- Drives an encoder spindle from the end of a motor shaft and keeps the shaft's small movements away from it.
- Datum: the shaft's end face, z = 0, toward the encoder.
- Shaft: 18 mm across, with a slot 4 mm wide and 6 deep right across its end.
- Spindle: 12 mm across, end face at z = 4.5, with a slot of the same width and depth, square to the shaft's.
- Movement: the gap between the faces varies by up to 0.6 mm either way; the axes may lie about 0.1 mm apart.
- Torque: the drag of two small bearings, and about 34 N mm to speed up the spindle and its glass disc (5.7 kg mm²) at the motor's hardest 6,000 rad/s², both in either direction. Backlash would show in the position signal, which has 2,500 cycles a turn.
- Speed 2,000 rpm, up to about 90 C, no lubrication.
- Surrounding bore: 23 mm, and 22.4 mm at the narrow end of its draft.
- Quantity: 10,000 a year.

Two crossed slots call for an Oldham cross: a disc with a tongue on each face, which slides in both directions and still turns the spindle evenly. Unfilled PEEK runs dry on metal and moulds in one shot, with slides for the undercuts. Its mould is kept at about 180 C and cut for PEEK's shrinkage; a coupling takes 1.6 g.

The disc is 18 mm across and 3 thick, so it floats 0.75 mm each way in the 4.5 mm gap. The tongues are 5.8 mm high and don't reach the slots' floors even at the end of that float.

A plain tongue needs clearance, and clearance is backlash. I split each tongue with a 1 mm slit into a stiff half and a leaf 1.1 mm thick. A bead near the leaf's tip stands 0.12 mm proud and is pressed back by the slot. By PEEK's E = 3,700 MPa that takes about 14 N when new and cool. The spindle's slot reaches 5.7 mm from the axis along its flank, so the stiff half stays on it up to 80 N mm. That is above the 34 N mm of the hardest acceleration, and bearing drag is far below both.

It stays so when warm. After long at 90 C, PEEK keeps over 2,000 MPa, so at least 7.7 N and 44 N mm. Acetal, the usual choice for such a cross, starts with 10 N, but creep at 90 C brings it down to about 500 MPa, which leaves 2 N and 11 N mm. The shaft's slot would hold its longer tongue only up to 13 N mm. Both tongues would then rock at a hard start or stop, by up to 0.1 mm over 11.3 mm in the spindle and over 13.4 mm in the shaft, or 0.9 degrees together: more than six cycles of the signal.

The part in CadQuery (millimetres):

```python
"""Coupling. Oldham cross: a disc with a tongue on each face, square to each other. It fits either way round. z = 0 is the disc's face toward the shaft, 0.75 beyond the shaft's end face"""

import cadquery as cq

CORE_DRAFT = 2
COUPLING_D = 18
COUPLING_T = 3
TONGUE, TONGUE_H, TONGUE_SLIT = 4, 5.8, 1
LEAF_T, LEAF_RELIEF, LEAF_GRIP = 1.1, 0.1, 0.12


def coupling_tongue(length):
    """Along Y. A bead at the tip of a leaf presses the stiff half against its flank of the slot with about 14 N when new, against backlash. That is for unfilled PEEK; acetal would creep when warm and let go."""
    flank, top = TONGUE / 2, TONGUE_H
    back, bead = flank - LEAF_RELIEF, flank + LEAF_GRIP
    root = back - LEAF_T
    stiff = [(-flank, 0), (root - TONGUE_SLIT, 0), (root - TONGUE_SLIT - 0.1, top), (0.3 - flank, top), (-flank, top - 0.9)]
    leaf = [(root, 0), (back, 0), (back, top - 1.8), (bead, top - 1), (bead, top - 0.8), (back - 0.1, top), (root + 0.1, top)]
    core = cq.Workplane("XY").circle(length / 2).extrude(TONGUE_H, taper=CORE_DRAFT)
    return (
        cq.Workplane("XZ")
        .polyline(stiff).close()
        .polyline(leaf).close()
        .extrude(length, both=True)
        .intersect(core)
    )


middle = (0, 0, COUPLING_T / 2)
half_disc = cq.Workplane("XY", origin=middle).circle(COUPLING_D / 2).extrude(COUPLING_T / 2, taper=1)
tongue = coupling_tongue(COUPLING_D - 4)

result = (
    half_disc
    .union(half_disc.mirror("XY", middle))
    .union(tongue.rotate((0, 0, 0), (1, 0, 0), 180))
    .union(tongue.rotate((0, 0, 0), (0, 0, 1), 90).translate((0, 0, COUPLING_T)))
)
```
